The driven link of a robot joint bolts to this part, which turns on crossed rollers and is driven by a thin steel cup. Heights start at the cup's seat and grow toward the link.
- Cup: boss 23 mm across with an 11 mm bore, held by six M4 screws on a 17 mm circle that enter 5.1 mm. The thin floor around the boss flexes 1.8 mm below the seat.
- A plug of 10.995 mm with an O-ring enters the bore 4.2 mm from the cup's side.
- Rollers: 4.5 mm diameter, 4 mm of line contact, tilted 45 degrees in turn, on a 35 mm circle at 3 mm. Outer race bore 35.3 mm.
- Lip seal for a 31 mm shaft, its lips between 9 and 11.6 mm.
- Link: face at 12.5 mm, 11 mm spigot, six M4 screws on a 23 mm circle.
- Loads at that face: 4,700 N radial, 1,880 N axial, 35 N m.
- No water may get through. 3,000 a year.

The link's M4 drillings come within 1.1 mm of the raceway's relief groove, so a separate inner race has no room. The flange is the race itself. It is 16MnCr5, turned from bar and case-hardened with the screw holes masked, which gives a hard track and tough threads. Unmasked, the M4 threads would take up carbon too and turn brittle. Raceway, seal track, bore and cup seat are ground, and the rest is blackened.

The race runs 4 mm either side of the roller plane, so its rim stands 1 mm below the cup's seat. The seat lies in a 25 mm dish, 1 mm clear of the boss all round, and the rim stays above the flexing floor. Seat and raceway are ground together, so the cup runs true to the rollers.

Both sets of screw holes are blind, which leaves the plugged bore as the only way through. They are turned 30 degrees to each other and keep 1.9 mm of metal between threads. The seal is fitted over a cone that spreads its lips, and a small taper at the end of the 31 mm track takes them over from it. At 30.7 mm the taper's end is too wide to spread them by itself.

CAD program (FreeCAD, mm):

```python
"""Output flange. Inner race and output flange in one piece. Origin: the seat of the cup's boss."""

import math
import FreeCAD as App
import Part
from FreeCAD import Vector

SEAM_EDGE = 0.3  # chamfer at the seams and on pilots
FINE_EDGE = 0.2
CORNER_R = 0.2  # inside corners
PITCH = {2: 0.4, 3: 0.5, 4: 0.7}  # metric coarse threads
TAP_LEAD, TAP_ROOM = 2.5, 2  # pitches by which the tap goes past the full thread, and the drill past the tap
DRILL_POINT = 140
SEAM_AT = 17.5
RACE_W = 7
ROLLERS_AT = SEAM_AT + RACE_W
ROLLER_D = 4.5
ROLLER_PCD = 35
VEE = ROLLER_D / math.sqrt(2)  # from a roller's centre to each corner of the square raceway
RING_GAP = 0.3  # radial, between the inner and the outer race
INNER_D = ROLLER_PCD - RING_GAP
VEE_HALF_W = VEE - RING_GAP / 2
RELIEF_W = 0.4  # grease grooves at the tips of the vees
INNER_VEE_D, INNER_RELIEF_D = ROLLER_PCD - 2 * VEE + RELIEF_W, 28.5
SEAL_ID = 31
OUTPUT_AT, OUTPUT_L = 34, 12.5
CUP_SEAT_AT = OUTPUT_AT - OUTPUT_L
ROLLER_Z = ROLLERS_AT - CUP_SEAT_AT
RACE_HALF_W = 4
DISH_D, DISH_DEPTH = 25, RACE_HALF_W - ROLLER_Z  # its floor is the cup's seat, ground with the raceway
SEAL_LEAD_D, SEAL_LEAD_L = 30.7, 0.4
OUTPUT_BORE = 11  # centres the load, H7
OUTPUT_PCD, OUTPUT_N, OUTPUT_M = 23, 6, 4
OUTPUT_THREAD = 6.5  # full thread
CUP_PCD = 17
CUP_N = 6
CUP_M = 4
CUP_THREAD = 6  # full thread; the screw enters 5.1
CUP_SCREW_START = 180 / CUP_N

ORIGIN, X_AXIS, Z_AXIS = Vector(0, 0, 0), Vector(1, 0, 0), Vector(0, 0, 1)


def corner(d, z, c=0, r=0):
    """A corner of a turned outline, at diameter d and height z, with a chamfer c or a radius r (square corners only)."""
    return d, z, c, r


def turned(*corners):
    """The solid that is revolved from a half section with these corners."""
    points = [Vector(d / 2, 0, z) for d, z, _, _ in corners]
    outline = []
    edges = []
    for i, (_, _, c, r) in enumerate(corners):
        p = points[i]
        back = (points[i - 1] - p).normalize()
        ahead = (points[(i + 1) % len(points)] - p).normalize()
        start, end = p + back * (c or r), p + ahead * (c or r)
        if outline:
            edges.append(Part.LineSegment(outline[-1], start).toShape())
        if c:
            edges.append(Part.LineSegment(start, end).toShape())
        elif r:
            middle = p + (back + ahead) * (r * (1 - math.sqrt(0.5)))
            edges.append(Part.Arc(start, middle, end).toShape())
        outline += [start, end]
    edges.append(Part.LineSegment(outline[-1], outline[0]).toShape())
    section = Part.Face(Part.Wire(edges))
    return Part.makeSolid(section.revolve(ORIGIN, Z_AXIS, 360))


def tap_depths(m, thread):
    """How deep tap and drill go for that length of full thread."""
    return thread + TAP_LEAD * PITCH[m], thread + (TAP_LEAD + TAP_ROOM) * PITCH[m]


def blind(m, thread):
    """The room of a tapped hole that runs down from z = 0: chamfer, thread, the tap drill's end, and its point."""
    tapped, drilled = tap_depths(m, thread)
    core = m - PITCH[m]
    point = core / 2 / math.tan(math.radians(DRILL_POINT / 2))
    return turned(corner(0, 0), corner(m + 2 * FINE_EDGE, 0), corner(m, -FINE_EDGE), corner(m, -tapped),
                  corner(core, -tapped), corner(core, -drilled), corner(0, -drilled - point))


def polar(shape, n, start_angle=0):
    """n copies of the shape, evenly spaced around the z axis."""
    return [shape.rotated(ORIGIN, Z_AXIS, start_angle + i * 360 / n) for i in range(n)]


output_hole, cup_hole = blind(OUTPUT_M, OUTPUT_THREAD), blind(CUP_M, CUP_THREAD)
flange = turned(
    corner(OUTPUT_BORE, 0, c=SEAM_EDGE),
    corner(DISH_D, 0),
    corner(DISH_D + 2 * DISH_DEPTH, -DISH_DEPTH),
    corner(INNER_D, -DISH_DEPTH, c=SEAM_EDGE),
    corner(INNER_D, ROLLER_Z - VEE_HALF_W),
    corner(INNER_VEE_D, ROLLER_Z - RELIEF_W / 2),
    corner(INNER_RELIEF_D, ROLLER_Z - RELIEF_W / 2),
    corner(INNER_RELIEF_D, ROLLER_Z + RELIEF_W / 2),
    corner(INNER_VEE_D, ROLLER_Z + RELIEF_W / 2),
    corner(INNER_D, ROLLER_Z + VEE_HALF_W),
    corner(INNER_D, ROLLER_Z + RACE_HALF_W, c=SEAM_EDGE),
    corner(SEAL_ID, ROLLER_Z + RACE_HALF_W, r=CORNER_R),
    corner(SEAL_ID, OUTPUT_L - SEAL_LEAD_L),
    corner(SEAL_LEAD_D, OUTPUT_L),
    corner(OUTPUT_BORE, OUTPUT_L, c=SEAM_EDGE),
)
output_hole = output_hole.translated(Vector(OUTPUT_PCD / 2, 0, OUTPUT_L))
cup_hole = cup_hole.rotated(ORIGIN, X_AXIS, 180).translated(Vector(CUP_PCD / 2, 0, 0))
flange = flange.cut(polar(output_hole, OUTPUT_N) + polar(cup_hole, CUP_N, CUP_SCREW_START))

result = flange
Part.show(result)
```
